- The piece holds the tail of a 16 mm tube while the tube is bent by hand round a die. Out of use it swings down out of the way.
- Datum: its swivel axis, on a fixed shoulder 14.95 mm in diameter.
- The tube passes parallel to that axis, 31 mm away.
- Along the axis there are 9.9 mm between the die's boss and the bolt's head. A wave washer needs 0.9 mm of that and presses the piece on the boss with 35 N.
- The die's hub stands 17 mm from the swivel axis, on the side away from the tube.
- Load: the tube pushes directly away from the swivel axis with up to 7.6 kN.
- The tube may be thin copper and must not be cut or notched.
- Oily indoor use; 3,000 a year.

Since the load runs straight from one hole to the other, a flat link is enough. I laser-cut it from S355 plate and mill it to 9 mm, because the wave washer only keeps its 35 N if the gap left for it is true. The swivel hole has just 0.05 mm of play on its shoulder, closer than a laser cuts in plate this thick, so the laser leaves it 1 mm small and it is drilled out and reamed to 15 H8 on the mill. Tumbling takes off the burrs, and the piece is blackened.

The tube's hole is 17 mm, which lets a 16 mm tube slide through. Its edges are rounded to R2, so a tube that tilts under load leans on a curve, with a plain land of 5 mm between.

The outline is two arcs joined by tangents. Round the tube R21 leaves 12.5 mm of metal. Round the 15 mm swivel hole R14 leaves 6.5 mm and clears the hub by 3 mm. The thinnest section, beside the swivel hole, is 2 x 6.5 x 9 = 117 mm², so 7.6 kN gives a mean of 65 MPa.

The part in FreeCAD (millimetres):

```python
"""Eye."""

from math import asin, cos, sin

import FreeCAD as App
import Part
from FreeCAD import Vector

TUBE_D = 16
GROOVE_ROOT, GROOVE_W = 68.5, TUBE_D + 1
LUG_Y = 46
LUG_SEAT_D = 15
EYE_T = 9
EYE_EDGE = 2
EYE_R, EYE_TAIL_R, EYE_L = 21, 14, GROOVE_ROOT + GROOVE_W / 2 - LUG_Y

lean = asin((EYE_R - EYE_TAIL_R) / EYE_L)
tail = (-EYE_TAIL_R * sin(lean), EYE_TAIL_R * cos(lean))
head = (EYE_L - EYE_R * sin(lean), EYE_R * cos(lean))

tail_top, tail_bottom = Vector(tail[0], tail[1], 0), Vector(tail[0], -tail[1], 0)
head_top, head_bottom = Vector(head[0], head[1], 0), Vector(head[0], -head[1], 0)

outline = Part.Wire([
    Part.Arc(tail_top, Vector(-EYE_TAIL_R, 0, 0), tail_bottom).toShape(),
    Part.LineSegment(tail_bottom, head_bottom).toShape(),
    Part.Arc(head_bottom, Vector(EYE_L + EYE_R, 0, 0), head_top).toShape(),
    Part.LineSegment(head_top, tail_top).toShape(),
])
eye = Part.Face(outline).extrude(Vector(0, 0, EYE_T))
eye = eye.cut(Part.makeCylinder(LUG_SEAT_D / 2, EYE_T))
eye = eye.cut(Part.makeCylinder(GROOVE_W / 2, EYE_T, Vector(EYE_L, 0, 0)))

groove_edges = [
    e for e in eye.Edges
    if isinstance(e.Curve, Part.Circle) and abs(e.Curve.Radius - GROOVE_W / 2) < 1e-6
]
eye = eye.makeFillet(EYE_EDGE, groove_edges)  # no edge bites into the tube

result = eye
Part.show(result)
```
